The fixed part of a drone's right tail panel is made as two halves, glued together on the chord plane round its spars. This is the lower half. Every 100 g here moves the aircraft's balance by 11 mm.

From the root's nose:
- Span 434. The symmetrical section is 10% thick on a chord of 412 at the root and 164 at the tip, where the nose is 180 aft.
- The control surface's hinge line runs from 330 aft at the root to 264 at the tip. Stop 4.2 ahead of it.
- Spars of 8 mm lie on the chord plane, 117.5 aft reaching 150 out, and 204.5 aft reaching 390 out.
- A servo lead enters 239 aft.
- A servo with its plug needs a 54 x 37 opening from below, turned to follow the hinge line. Its shaft leaves the case 91 out (100 along the hinge) and 50 ahead of the hinge. A glued-in frame, 71.6 x 41.6 x 5, surrounds it. A cover, 71 x 41 x 0.91, is screwed under the frame and must lie nowhere proud of the skin.
- Air load on the whole panel: 30 N. Two a year.

Balance decides the material. The spars take the 30 N, so the body can be light rigid polystyrene foam, routed to shape and covered with thin glass cloth for a skin that bears handling.

The flat chord plane makes routing simple: one set-up for the inside, one for the outside. In the flat face run two half-round grooves, 8.3 across, which close round the spars when the halves meet. A third takes the servo's lead to its pocket.

Beside the grooves I rout three pockets, 10, 11 and 6.5 deep. The outer one is the shallowest, because the section thins towards the tip. They leave bands of foam beside the spars for glue. Their corners have a 6.5 radius, which a stout cutter can follow.

From below, a 72 x 42 recess takes the servo's frame, and the opening inside it goes right through the half. Both are cut square to one level seat, with 2.5 corner radii, so the router needs no tilted set-up.

The part in CadQuery (millimetres):

```python
"""Right lower tail.

y runs aft from a point 1082 ahead of the root's nose; z = 0 is the chord plane, with the underside towards -z.
The half is built reaching out along +x, then mirrored, so the finished part reaches out along -x from its root at x = 0.
"""

import math
import cadquery as cq

EDGE = 1.2  # blunt trailing edges
BOND = 0.3  # glue gap round a tube, on the diameter
TAIL_SPAN = 434
TAIL_THICK = 0.10
TAIL_ROOT, TAIL_TIP = (1082, 412, 1412), (1262, 164, 1346)
TAIL_SPAR_D = 8
TAIL_STAGGER = 5.5
TAIL_LEAD_Y = 1321
TAIL_SPARS = ((1205, 150), (1292, 390))  # y and reach
TAIL_HOLLOWS = (
    (10, ((10, 1112), (120, 1170), (120, 1188), (10, 1188))),
    (11, ((10, 1222), (150, 1222), (150, 1275), (10, 1275))),
    (6.5, ((162, 1190), (290, 1245), (290, 1275), (162, 1275))),
)
HOLLOW_R = 6.5
KNUCKLE = 3.5
HINGE_GAP = 0.7
HORN_X = 100
THIN_SERVO = (30, 10, 33)
SERVO_AHEAD = 50
COVER_X, COVER_Y, COVER_T = (-57, 14), (-26, 15), 0.91
SERVO_WINDOW, FRAME_T, POCKET_PLAY, POCKET_R = ((-48.5, 5.5), (-24, 13)), 5, 0.5, 2.5  # the window passes the servo with its plug in
FAR = 2000


def foil(nose_y, chord, thick, share=1):
    """NACA four-digit thickness, over that share of its chord."""
    def point(u):
        s = share * u * u
        half = 5 * thick * chord * (0.2969 * math.sqrt(s) - 0.126 * s - 0.3516 * s**2 + 0.2843 * s**3 - 0.1036 * s**4) + s * EDGE / 2
        return cq.Vector(nose_y + chord * s, math.copysign(half, u))
    return point


def inset(profile, u, wall):
    along = (profile(u + 1e-4) - profile(u - 1e-4)).normalized()
    return profile(u) + cq.Vector(along.y, -along.x) * wall


def hinge_share(row):
    return (row[2] - row[0]) / row[1]


def tail(x):
    """The fixed part of a tail panel, up to the hinge."""
    root, tip = (foil(row[0], row[1], TAIL_THICK, hinge_share(row)) for row in (TAIL_ROOT, TAIL_TIP))
    share = x / TAIL_SPAN
    return lambda u: root(u) * (1 - share) + tip(u) * share


def hinge_frame():
    """x runs along the hinge pin, which lies just under the upper skin."""
    ends = []
    for x, row in ((0, TAIL_ROOT), (TAIL_SPAN, TAIL_TIP)):
        p = inset(foil(row[0], row[1], TAIL_THICK), math.sqrt(hinge_share(row)), KNUCKLE)
        ends.append(cq.Vector(x, p.x, p.y))
    a, b = ends
    return cq.Plane(a, b - a, (b - a).cross(cq.Vector(0, 1, 0)))


def underside(p):
    """The point of the lower skin at p's x and y."""
    profile = tail(p.x)
    nose, end = profile(0).x, profile(1).x
    skin = profile(-math.sqrt((p.y - nose) / (end - nose)))
    return cq.Vector(p.x, skin.x, skin.y)


def servo_seat(frame):
    """Its origin lies under the servo's shaft, in the plane of the case's top. In the tail it lies level, for the router.

    It is sunk into the underside, so that the cover lies nowhere proud.
    """
    centre = frame.toWorldCoords((HORN_X, -SERVO_AHEAD, -20))
    along, up = frame.xDir, frame.zDir
    aft = cq.Vector(0, 0, 1).cross(along).normalized()
    rise = max(
        (underside(centre + along * x + aft * y) - centre).dot(up)
        for x in COVER_X
        for y in (*COVER_Y, sum(COVER_Y) / 2)
    )
    return cq.Plane(centre + up * (rise + COVER_T + 0.1), along, up)


def section(x):
    """The lower half of the panel's profile."""
    profile = tail(x)
    return (
        cq.Workplane("YZ", origin=(x, 0, 0))
        .spline([profile(-k / 20) for k in range(21)], parameters=list(range(21)))
        .lineTo(profile(1).x, 0)
        .close()
        .val()
    )


def groove(a, b):
    """A round-nosed bore in the chord plane, from beyond a to b."""
    a, b = cq.Vector(*a), cq.Vector(*b)
    along = (b - a).normalized()
    r, length = (TAIL_SPAR_D + BOND) / 2, (b - a).Length + 10
    mid = BOND / 2 + TAIL_SPAR_D / 2 * math.sqrt(0.5)
    return (
        cq.Workplane(cq.Plane(b, along, along.cross(cq.Vector(0, 0, 1))))
        .moveTo(r, 0)
        .lineTo(r, BOND / 2)
        .threePointArc((mid, mid), (BOND / 2, r))
        .lineTo(-length, r)
        .lineTo(-length, 0)
        .close()
        .revolve(360, (0, 0), (1, 0))
    )


TAIL_POCKETS = (
    ((COVER_X[0] - POCKET_PLAY, COVER_X[1] + POCKET_PLAY), (COVER_Y[0] - POCKET_PLAY, COVER_Y[1] + POCKET_PLAY), FRAME_T),
    (*SERVO_WINDOW, 20),
)

hinge = hinge_frame()
seat = servo_seat(hinge)

# The two halves are glued together round the spars.
half = cq.Workplane(obj=cq.Solid.makeLoft([section(0), section(TAIL_SPAN)], True))

hinge_wall = (
    cq.Workplane(hinge)
    .transformed(offset=(-100, -KNUCKLE - HINGE_GAP, -80))
    .box(FAR + 100, 200 + KNUCKLE + HINGE_GAP, 160, centered=False)
)
half = half.cut(hinge_wall)

# From the root to where each ends: two spars and the servo's lead.
for y, reach in TAIL_SPARS:
    half = half.cut(groove((0, y - TAIL_STAGGER), (reach, y - TAIL_STAGGER)))
end = seat.toWorldCoords((-THIN_SERVO[2] - 12, 0, 0))
half = half.cut(groove((0, TAIL_LEAD_Y), (end.x, end.y)))

for depth, points in TAIL_HOLLOWS:
    hollow = (
        cq.Workplane("XY", origin=(0, 0, -depth))
        .polyline(points)
        .close()
        .extrude(20)
        .edges("|Z")
        .fillet(HOLLOW_R)
    )
    half = half.cut(hollow)

for xs, ys, depth in TAIL_POCKETS:
    pocket = (
        cq.Workplane(seat)
        .transformed(offset=(sum(xs) / 2, sum(ys) / 2, depth))
        .placeSketch(cq.Sketch().rect(xs[1] - xs[0], ys[1] - ys[0]).vertices().fillet(POCKET_R))
        .extrude(-40)
    )
    half = half.cut(pocket)

result = half.mirror("YZ")
```
